A cable track runs along a hall wall on cantilever arms, one every 3.6 m. This part joins one arm to the wall.

Take the arm's axis as datum. The arm is an 80 mm square tube that meets the part squarely at its middle. The track hangs from the arm 620 mm out from the part's front face and loads it with up to 6.5 kN downward, when the cable carriers are parked together. The wall is flat and takes M16 anchors, which must stand at least 150 mm apart. The air is damp and dusty. Yearly need: 720.

The arm's moment, 6.5 kN × 620 mm = 4.0 kN·m, has to become a pull on the anchors. I set four 18 mm holes on a 180 mm square, which respects the 150 mm spacing and leaves the upper pair 22 kN to hold, 11 kN each.

That pull bends the plate over the 50 mm between the tube's edge and the anchor row: 1.1 kN·m on a section 240 mm wide and 12 mm thick, or about 195 MPa. Mild steel S235 carries it; at 10 mm the stress would be 280 MPa and the plate would yield.

The plate is 240 mm wide and 300 mm high. It is a flat laser-cut blank with nothing to bend or machine; the arm is welded to its face and both are painted together.

CAD program (CadQuery, mm):

```python
"""Wall plate."""

import cadquery as cq

WALL_PLATE_T = 12


def square(side):
    return [(x, y) for x in (-side / 2, side / 2) for y in (-side / 2, side / 2)]


length = 240
width = 300
t = WALL_PLATE_T
hole = 18  # M16
spots = square(180)

result = (
    cq.Workplane("XY")
    .rect(length, width)
    .pushPoints(spots)
    .circle(hole / 2)
    .extrude(t)
)
```
